- A motor shaft of 14.01 mm has to be held in an 18 mm hub bore, 26 mm deep. This part fills the space between them.
- Datum: the floor of the hub bore. The motor shaft's tip stands 1 mm from it.
- From 8.5 to 22.5 mm the hub is squeezed inwards by a clamp, and the squeeze must reach the shaft.
- Torque through the joint: 17 N m at peak, both ways, with no slip. Speed 4,000 rpm.
- With the clamp loose, the shaft must slide in and out by hand.
- Dry, closed space.
- 2,000 a year, one in each unit.

A closed ring would spend part of the clamp's force on shrinking itself. The sleeve is therefore slit along its whole length by a 2 mm gap through one side, so it closes with the hub and passes the squeeze to the shaft.

The bore is 14.02 mm, 0.01 over the shaft, and the outside 17.98 mm, 0.02 under the hub. Both slide by hand and have little play to take up, which keeps the shaft central. The wall is 2 mm.

It is 26 mm long, as deep as the bore, so it supports the shaft on both sides of the clamped zone. C45 turned from bar is enough, since the sleeve is pressed between two steel parts and nothing runs on it. Chamfers of 0.5 mm lead it into the hub and the shaft into it.

The model, in build123d:

```python
"""Reducing sleeve."""

import math
from build123d import *

LEAD_IN = 0.5
SEAT_GRIP = 0.01  # the motor shaft's oversize over 14 mm; the bore adds it twice, the second time as play
HUB_BORE = 18
HUB_BORE_L = 26
SLIT = 2
MOTOR_SHAFT_D = 14


def corners(rows):
    """A turned outline as (radius, z) points, with its chamfers worked in."""
    points, out = [(row[0] / 2, row[1]) for row in rows], []
    for k, row in enumerate(rows):
        if len(row) == 2:
            out.append(points[k])
            continue
        for near in (points[k - 1], points[(k + 1) % len(rows)]):
            share = row[2] / math.dist(points[k], near)
            out.append(tuple(a + (b - a) * share for a, b in zip(points[k], near)))
    return out


def turned(rows):
    with BuildSketch(Plane.XZ) as half:
        with BuildLine():
            Polyline(*corners(rows), close=True)
        make_face()
    return half.sketch


def reducing_sleeve_outline():
    bore = MOTOR_SHAFT_D + 2 * SEAT_GRIP
    return [(bore, 0, 0.3), (HUB_BORE - 0.02, 0, LEAD_IN), (HUB_BORE - 0.02, HUB_BORE_L, 0.3), (bore, HUB_BORE_L, LEAD_IN)]


with BuildPart() as sleeve:
    revolve(turned(reducing_sleeve_outline()), Axis.Z)
    Box(SLIT, HUB_BORE, HUB_BORE_L, align=(Align.CENTER, Align.MIN, Align.MIN), mode=Mode.SUBTRACT)

result = sleeve.part
```
